A 2.8 mm coaxial cable rises from the bench to the coil on a gimbal's lower axis, and it must be held just before the coil so that movement does not travel down it. The holder fits the flat side of the gimbal's foot, which has two M2 threaded inserts 5 mm apart on a level line, 3.5 mm above the stand. From the outer insert, the cable's holding point is 31.5 mm outwards and 17 mm up. There the cable runs parallel to that side face, its centre 3.7 mm out from it, leaning outwards 25° from upright. Two cable ties, 3 mm wide and 0.9 mm thick, hold it 5.2 mm apart. The coil pulls with about 2 N. Twenty are needed a year.

The plate's thickness and half the cable make up the 3.7 mm, so a flat plate does the job with no bend. It is laser cut from 2.28 mm sheet in 7075-T6 and black anodised. A pull of 2 N hardly loads it.

The far end is turned 25° to follow the cable. A bridge 4 mm wide supports the cable, with a slot beside it for the ties. The slot is 11 mm long, because two ties at 5.2 mm pitch take 8.2 mm. At 2.3 mm wide it passes a 0.9 mm tie easily. There is 2 mm of metal outside the slot and at its ends.

Two 2.4 mm holes fit the inserts, and two screws stop the arm from turning. The lower edge runs 3.2 mm below the holes' centres, which is 0.3 mm above the stand. From there the plate tapers up to the tie end in straight lines.

The model, in OpenSCAD:

```openscad
// Tie arm, seen from outside the foot.
//
// X runs along the foot's side from the gimbal's centre, and outwards is negative. Y is the height above the bench; the stand's top is at 10.
// The outer insert is at (-14.5, 13.5). Z = 0 is the face that lies on the foot.

$fn = 96;

FOOT_H = 3;
STAND_T = 7;
DECK = FOOT_H + STAND_T;
BASE_T = 7;
ARM_SCREWS = [9.5, 14.5];
TIE_PLATE_T = 2.28;
TIE_PLATE_HOLE = 2.4;
BRIDGE = 4;
SLOT_W = 2.3;
SLOT_L = 11;
ARM_TIE = [-46, 30.5];
ARM_LEAN = 25;
eps = 0.01;

// A point of a tie plate's end: across from the cable toward the slot, and along the cable.
module on_tie_end(centre, lean, across, along) {
    translate(centre) rotate(lean) translate([across, along]) children();
}

module tie_slot(centre, lean) {
    hull()
        for (s = [-1, 1])
            on_tie_end(centre, lean, (BRIDGE + SLOT_W) / 2, s * (SLOT_L - SLOT_W) / 2)
                circle(d = SLOT_W);
}

// A corner of that end, 2 mm outside the slot.
module tie_end(centre, lean, across, along) {
    on_tie_end(centre, lean,
               across > 0 ? BRIDGE / 2 + SLOT_W + 0.5 : 1.5 - BRIDGE / 2,
               along * (SLOT_L / 2 + 0.5))
        circle(r = 1.5);
}

ARM_Z = DECK + BASE_T / 2;
ARM_HOLES = [for (z = ARM_SCREWS) [-z, ARM_Z]];

module arm() {
    hull() {
        translate(ARM_HOLES[0]) circle(r = 3.2);
        tie_end(ARM_TIE, ARM_LEAN, 1, 1);
        tie_end(ARM_TIE, ARM_LEAN, -1, 1);
        tie_end(ARM_TIE, ARM_LEAN, -1, -1);
        translate([-17, ARM_Z]) circle(r = 3.2);
    }
}

difference() {
    linear_extrude(height = TIE_PLATE_T) arm();
    translate([0, 0, -eps])
        linear_extrude(height = TIE_PLATE_T + 2 * eps) tie_slot(ARM_TIE, ARM_LEAN);
    for (p = ARM_HOLES)
        translate([p[0], p[1], -eps])
            cylinder(d = TIE_PLATE_HOLE, h = TIE_PLATE_T + 2 * eps);
}
```
